A cantilever arm that lifts pallets slides sideways on two level rails. You design the upright plate between arm and rails. Datum is the middle of its four runners.

- **Rear:** runners at 63 mm either side and 180 mm above and below. Each has a 58 x 70 mm flange, 70 upright, with four M6 screws on 45 x 57 mm. They need one true plane.
- **Front:** an 80 x 120 mm beam, its centre 45 mm outboard and 145 mm down, with a stiffener above it up to +100 mm.
- **Inboard edge, 95 mm from the datum:** a lug with M20 threads 50 mm above and below the datum. They are tapped after the lug is fixed, pointing at your plate's edge.

The load is 2.45 kN down or, while the arm centres a stack, 1.96 kN sideways, 872 mm in front of the rails. The plate moves in a space 470 mm high. Eighty a year.

The load becomes a pull of 2.45 x 872 / 360 = 5.9 kN at the upper rail. The stiffener ends 80 mm below that rail, so the plate bends there: about 37 MPa across 190 x 20 mm. Sideways, 13.6 kN on the inboard runners bends even half its height to only 65 MPa. I take S355 plate, 190 x 430 x 20 mm, cut by laser.

Welding the beam on will warp it, so the runner seats come afterwards. Two bands 75 mm wide, out to the plate's upper and lower edges, are milled 1 mm deep, then drilled and tapped in the same set-up. The sixteen M6 threads are blind, 13 mm deep, and don't break through to the beam's side. Four 6.6 mm holes take screws that hold the arm down for this work.

Drill and tap for the lug's M20 threads would run into the plate's edge. Two half-round reliefs of 26 mm diameter give them room. The seats stay free of paint.

CAD program (CadQuery, mm):

```python
"""Arm root. Both seats for the runners are milled and tapped in one set-up, after welding.

The origin is the middle of the face on the beam's side; x points outboard, y up and z to the runners.
"""

import cadquery as cq

SIDES = (-1, 1)
PITCH = {4: 0.7, 6: 1, 8: 1.25, 10: 1.5, 12: 1.75, 14: 2, 16: 2}  # ISO 261, coarse
CLEAR = {4: 4.5, 6: 6.6, 8: 9, 10: 11, 12: 13.5, 16: 17.5}  # ISO 273, medium
THICK_T = 20  # stock plate
RAIL_GAP = 360
RUNNER_SCREWS = (45, 57)
RUNNER_GAP = 126
RUNNER_SEAT, RUNNER_SINK, RUNNER_TAP = 80, 1, 13  # on the arm's root
ROOT_W = 190
ROOT_H = 430
ROOT_CLAMPS = (136, 120)  # holes for the screws that hold the arm for milling
ROOT_RELIEF = 26  # in the root's edge behind each of the lug's threads, where drill and tap run out
CYL_STEP = 50  # one cylinder lies this far over the tray's middle, the other under it


def square(side, other=None):
    return [(a * side / 2, b * (other or side) / 2) for a in SIDES for b in SIDES]


RUNNER_POINTS = [(y + u, z + v) for y, z in square(RUNNER_GAP, RAIL_GAP) for u, v in square(*RUNNER_SCREWS)]
PILOT_PITCHES = 3  # a blind hole is drilled this much deeper than its thread

plate = (
    cq.Workplane("XY")
    .box(ROOT_W, ROOT_H, THICK_T, centered=(True, True, False))
    .faces(">Z")
    .workplane(origin=(0, 0, THICK_T))
    .pushPoints([(-ROOT_W / 2, s * CYL_STEP) for s in SIDES])
    .hole(ROOT_RELIEF)
    .pushPoints(square(*ROOT_CLAMPS))
    .hole(CLEAR[6])
    .pushPoints([(0, s * RAIL_GAP / 2) for s in SIDES])
    .rect(ROOT_W, RUNNER_SEAT)
    .cutBlind(-RUNNER_SINK)
)

plate = (
    plate.copyWorkplane(cq.Workplane("XY", origin=(0, 0, THICK_T - RUNNER_SINK)))
    .pushPoints(RUNNER_POINTS)
    .hole(6, RUNNER_TAP)
    .pushPoints(RUNNER_POINTS)
    .hole(6 - PITCH[6], RUNNER_TAP + PILOT_PITCHES * PITCH[6])
)

result = plate
```
